- Screwed on by fingers, this cap squeezes a rubber gasket round a glass needle, so that the needle is held and sealed.
- Datum: end face of the barrel's nose, on the axis.
- Barrel: external M6 x 0.5 thread from 2 to 7.9 mm behind the datum.
- A spacer rests on the nose: a flange 5.3 mm across and 0.7 mm thick, then a 3.94 mm piston that ends 2.2 mm ahead.
- Gasket: NBR, 3.6 mm across and 3 mm long when free, to be squeezed by about a fifth.
- Glass: 1.14 to 1.5 mm outside.
- Finger torque 0.06 N m, about 55 N of thrust; the needle sees 1 bar.
- The front should be slim, since it works beside a microscope.
- Opened several times a day; 400 a year.

Rubber grips glass only if it has nowhere else to go. So the gasket sits in a 4 mm pocket that the 3.94 mm piston closes. The drill's own 140° point forms the floor and turns the rubber inward onto the glass. Screwed finger-tight, the gasket shortens from 3 to about 2.4 mm. The pocket's shoulder then still stands 0.8 mm from the spacer's flange, which leaves travel for rubber that has set.

A 1.6 mm mouth passes the thickest glass. The front tapers over 3.5 mm to 2.8 mm, to keep the view clear.

The M6 x 0.5 thread is 7.5 mm long. Fingers need a grip, so the outside has 26 straight serrations on 8.4 mm; about 0.5 mm of wall remains between their roots and the thread.

It is turned from 6061. Thread and pocket are cut from behind in one chucking, so the gasket lies central.

CAD program (FreeCAD, mm):

```python
"""Collet, as it sits when finger-tight. z runs along the axis from the needle toward the barrel; the datum, the end face of the barrel's nose, lies at z = -133."""

import math
import FreeCAD as App
import Part
from FreeCAD import Vector

PZ = Vector(0, 0, 1)
POINT = math.tan(math.radians(20))  # a 140 degree drill's point


def size(span):
    return span[1] - span[0]


def tip_radius(module, count):
    return module * (count / 2 + 1)


BACKLASH = 0.06
SERRATION_ANGLE = 25
NOSE_THREAD = 6
FINE_PITCH = 0.5
NOSE_END = -133
COLLET_Z, COLLET_CONE, COLLET_TIP = (-140.5, -125.5), 3.5, 2.8
COLLET_RIBS = (0.3, 26)
COLLET_TAP, COLLET_SHOULDER, GASKET_POCKET, GASKET_SEAT, COLLET_MOUTH = NOSE_END, -134.5, 4, -137.5, 1.6


def turned(points):
    """Half a section, as (radius, z), turned about z."""
    corners = [Vector(x, 0, z) for x, z in points]
    return Part.Face(Part.makePolygon(corners + corners[:1])).revolve(Vector(0, 0, 0), PZ, 360)


def toothed(module, count, angle):
    """A wheel's involute teeth, the first along x."""
    pitch_r, root, tip = module * count / 2, module * (count / 2 - 1.25), tip_radius(module, count) + 0.01
    base = pitch_r * math.cos(math.radians(angle))
    involute = lambda r: math.tan(math.acos(base / r)) - math.acos(base / r)
    half = lambda r: (math.pi - BACKLASH / module) / (2 * count) + involute(pitch_r) - involute(r)
    at = lambda r, a: Vector(r * math.cos(a), r * math.sin(a), 0)
    edges, step = [], 2 * math.pi / count
    for a in (k * step for k in range(count)):
        edges += [
            Part.LineSegment(at(root, a - half(base)), at(base, a - half(base))).toShape(),
            Part.Arc(*[at(r, a - half(r)) for r in (base, pitch_r, tip)]).toShape(),
            Part.Arc(at(tip, a - half(tip)), at(tip, a), at(tip, a + half(tip))).toShape(),
            Part.Arc(*[at(r, a + half(r)) for r in (tip, pitch_r, base)]).toShape(),
            Part.LineSegment(at(base, a + half(base)), at(root, a + half(base))).toShape(),
            Part.LineSegment(at(root, a + half(base)), at(root, a + step - half(base))).toShape(),
        ]
    return Part.Face(Part.Wire(edges))


def serrate(blank, zs, ribs):
    """Takes the gaps between the teeth out of a blank."""
    wheel = toothed(*ribs, SERRATION_ANGLE)
    wheel.translate(PZ * zs[0])
    return blank.common(wheel.extrude(PZ * size(zs)))


(tip, back), r, core = COLLET_Z, tip_radius(*COLLET_RIBS), (NOSE_THREAD - FINE_PITCH) / 2
collet = turned([
    (COLLET_MOUTH / 2, tip),
    (COLLET_TIP / 2, tip),
    (r, tip + COLLET_CONE),
    (r, back - 0.3),
    (r - 0.3, back),
    (NOSE_THREAD / 2, back),
    (NOSE_THREAD / 2, COLLET_TAP),
    (core, COLLET_TAP),
    (core, COLLET_SHOULDER),
    (GASKET_POCKET / 2, COLLET_SHOULDER),
    (GASKET_POCKET / 2, GASKET_SEAT),
    (COLLET_MOUTH / 2, GASKET_SEAT - (GASKET_POCKET - COLLET_MOUTH) / 2 * POINT),
])
collet.rotate(Vector(0, 0, 0), PZ, 180 / COLLET_RIBS[1])  # puts the seam in a gap, so that no tooth is split
collet = serrate(collet, COLLET_Z, COLLET_RIBS)

result = collet
Part.show(result)
```
